An operator's console has a keyboard tray in front of it, held at each side. This is the left-hand support.

Datum: the console's tilt axis, with the console leaning back 20°, its middle position; y to the rear, z up.

- The case's left wall is flat and has two M5 threads, at y 5.6, z 41.6 and at y 55.4, z 23.5.
- The tray's underside is level at z 44. Its M5 screws come from below at y -141 and -51, 38 mm inside the line of the case's wall.
- The tray's front edge is at y -171, and its left edge 23 mm inside the line of the case's wall.
- Load: a hand pressing 40 N on the front left corner, plus half of the tray and keyboard, 6.5 N at y -96.
- Hands touch it, so no sharp edges, and it is wiped often.
- 30 a year.

Wiping and hands suggest a bare metal that doesn't rust: 304 stainless, 3 mm thick, laser cut, folded once and tumbled to take off the edges. Tumbling only blunts a corner, though, and square ones would stay points within a hand's reach, so the outer corners of the cheek and the shelf are rounded to 5 mm in the laser's outline.

A cheek lies flat on the case's wall and runs forward below the tray's level, 23 mm outside its edge. Its two 6 mm holes follow the case's 20° lean, so the tray is level when the console is in its middle position. The cheek's upper edge folds inward into a shelf 52 mm wide and 128 mm long, whose top is at z 44. Two 6.5 mm holes in the shelf take the tray's screws.

The cheek is weakest just behind the shelf, where it is 22 mm high and has no fold to help. The moment there is 40 N × 143 mm + 6.5 N × 68 mm = 6.2 N m. With a section modulus of 3 × 22² / 6 = 242 mm³ that is 26 MPa. The load also twists the cheek, as the tray's screws are 39.5 mm in from the middle of its thickness: 46.5 N × 39.5 mm = 1.8 N m, a shear of 3 × 1840 / (22 × 3²) = 28 MPa. Together that makes √(26² + 3 × 28²) = 55 MPa, far below what 304 bears.

CAD program (CadQuery, mm):

```python
"""Left keyboard bracket."""

import math
import cadquery as cq

TILT = 20
CASE_W = 392
SIDE_SCREWS = [(-9, 41), (44, 41)]
KEYS_Y = -96
KEYS_Z = 44
KEY_SCREWS = (316, 90)
KEY_ARM_T = 3
KEY_ARM_R = 5  # outer corners, within a hand's reach

cheek_x = -CASE_W / 2 - KEY_ARM_T
cos, sin = math.cos(math.radians(TILT)), math.sin(math.radians(TILT))
holes = [(y * cos + z * sin, z * cos - y * sin) for y, z in SIDE_SCREWS]
root, tip, heel = KEYS_Z - 2 * KEY_ARM_T, KEYS_Y - 62, KEYS_Y + 66
free = [(tip, root - 12), (58, 4), (70, 30), (2, 55)]  # the cheek's outer corners

cheek = (
    cq.Workplane("YZ", origin=(cheek_x, 0, 0))
    .polyline([free[0], (-26, 16), *free[1:], (-14, root), (tip, root)])
    .close()
    .extrude(KEY_ARM_T)
    .edges("|X")
    .filter(lambda e: any(math.dist((e.Center().y, e.Center().z), at) < 0.1 for at in free))
    .fillet(KEY_ARM_R)
)

# The shelf and its bend, with an inside radius of one thickness
bend_x = cheek_x + 2 * KEY_ARM_T
shelf_x = cheek_x + 52
diagonal = KEY_ARM_T * math.sqrt(0.5)
shelf = (
    cq.Workplane("XZ", origin=(0, heel, 0))
    .moveTo(cheek_x, root)
    .threePointArc((bend_x - 2 * diagonal, root + 2 * diagonal), (bend_x, KEYS_Z))
    .lineTo(shelf_x, KEYS_Z)
    .lineTo(shelf_x, KEYS_Z - KEY_ARM_T)
    .lineTo(bend_x, KEYS_Z - KEY_ARM_T)
    .threePointArc((bend_x - diagonal, root + diagonal), (cheek_x + KEY_ARM_T, root))
    .close()
    .extrude(heel - tip)
    .edges("|Z and >X")
    .fillet(KEY_ARM_R)  # the shelf's free corners
)

side_holes = (
    cq.Workplane("YZ", origin=(cheek_x, 0, 0))
    .pushPoints(holes)
    .circle(6 / 2)
    .extrude(KEY_ARM_T)
)
key_holes = (
    cq.Workplane("XY", origin=(-KEY_SCREWS[0] / 2, KEYS_Y, KEYS_Z))
    .pushPoints([(0, -KEY_SCREWS[1] / 2), (0, KEY_SCREWS[1] / 2)])
    .circle(6.5 / 2)
    .extrude(-KEY_ARM_T)
)

result = cheek.union(shelf).cut(side_holes).cut(key_holes)
```
